Six bearing pairs in a dispensing robot, two on its drive screws and four on its turning spindles, must be held in their seats by the outer rings.

- Bearings: 28 mm outside; the outer ring's face starts at 17.7 mm diameter. The pair stands 0.2 mm out of its seat.
- Housing: four M3 threads on a 36 mm circle about the bearing's axis.
- Drive screws and lock-nut noses, 16 mm in diameter, turn inside the part. At some places the nut's hexagon starts 4 mm off the bearing's face.
- Rubber stops, 12 mm in diameter, stand 30.4 mm from the axis.
- Within 28 mm diameter, nothing may stand more than 5.5 mm off the housing.
- Thrust up to 560 N, pushing the bearings out.
- Needed: 1,200 a year.

A flat ring does it. The 23 mm bore clears the turning parts by 3.5 mm and leaves 2.5 mm of width on the 28 mm outer ring, well clear of the inner one. The 46 mm outside gives the screw holes 3.3 mm of edge and stays 1.4 mm from the rubber stops.

The 560 N spreads over four M3 screws, 140 N each. At 3 mm thick the ring is stiff enough to press evenly between them, and it stands 3.2 mm off the housing, inside the 5.5 mm allowed and 1 mm short of the nut's hexagon. Where the bearings stand 0.2 mm proud, the ring bears on them and not on the housing, and clamps them. That is not certain for every pair: a bearing's width may by ordinary tolerance be 0.12 mm under size, 0.24 mm for two, and such a pair lies 0.04 mm below the housing and is loose. So with the screws just snug, a feeler gauge must find a gap between ring and housing. Where it finds none, shims of 23 mm bore and 27 mm outside go between the ring and the bearing's outer ring until the gap is 0.1 to 0.2 mm.

All edges are plain cuts through flat steel, so it is laser cut from DC01, with 3.4 mm holes. Tumbling takes off the burrs that would keep it from lying flat; zinc keeps off rust.

The model, in OpenSCAD:

```openscad
// Retainer.

$fn = 96;

RETAINER_T = 3;
CLEARANCE = 3.4;
RETAINER_D = 46;
RETAINER_BORE = 23;
RETAINER_CIRCLE = 36;

module retainer(diameter, bore, circle) {
    linear_extrude(RETAINER_T)
        difference() {
            circle(d = diameter);
            circle(d = bore);
            for (angle = [45 : 90 : 315])
                rotate(angle)
                    translate([circle / 2, 0])
                        circle(d = CLEARANCE);
        }
}

retainer(RETAINER_D, RETAINER_BORE, RETAINER_CIRCLE);
```
